The rods of a delta printer are carbon tubes with a ball joint at each end. This part joins tube to joint.
- Tube: 6 mm outside, 4 mm bore, 248 mm long, sawn.
- Joint: M4 shank, 8 mm long, behind a shoulder that lies 9 mm from the ball's centre. The joint's body is up to 9 mm across there.
- Ball to ball, the finished rod measures 288 mm. All six rods of a printer must match within 0.05 mm, although the sawn tubes don't.
- Axial load 70 N, pushing and pulling, reversed many times an hour.
- Every gram swings with the head.
- Room temperature, dry.
- 2,400 a year.

Matching rods within 0.05 mm from sawn tubes means that the tube must not set the length. It slides in a socket and is bonded while a jig holds the balls at 288 mm.

The sleeve is turned from 6061 bar, with thread and socket made in one set-up so that joint and tube line up. It is 24 mm long: 10 mm of M4 thread for the 8 mm shank, then a socket 14 mm deep. The tube ends 1 mm short of the socket's floor, which is the play that the jig uses.

The socket is 6.1 mm wide, so the glue film is 0.05 mm all round. Bonded over 13 mm, the area is π × 6 × 13 = 245 mm², and 70 N gives 0.3 MPa, far below what epoxy holds. The outside is 9 mm, level with the joint, which leaves a light wall of 1.45 mm round the tube. The open end has a 0.4 mm chamfer.

CAD program (FreeCAD, mm):

```python
"""Rod sleeve."""

import FreeCAD as App
import Part
from FreeCAD import Vector

TUBE_D = 6
SLEEVE_D = 9
SLEEVE_L = 24
SLEEVE_BORE_L = 14
LEAD = 0.4  # chamfer on the outer edge of the open end


def half_section(*points):
    """An outline of (radius, z) to revolve about z."""
    corners = [Vector(x, 0, z) for x, z in points]
    return Part.Face(Part.makePolygon(corners + corners[:1]))


SLEEVE_BORE = TUBE_D + 0.1

r, seat = SLEEVE_D / 2, SLEEVE_L - SLEEVE_BORE_L
sleeve = half_section(
    (2, 0),
    (r, 0),
    (r, SLEEVE_L - LEAD),
    (r - LEAD, SLEEVE_L),
    (SLEEVE_BORE / 2, SLEEVE_L),
    (SLEEVE_BORE / 2, seat),
    (2, seat),
).revolve(Vector(0, 0, 0), Vector(0, 0, 1), 360)

result = sleeve
Part.show(result)
```
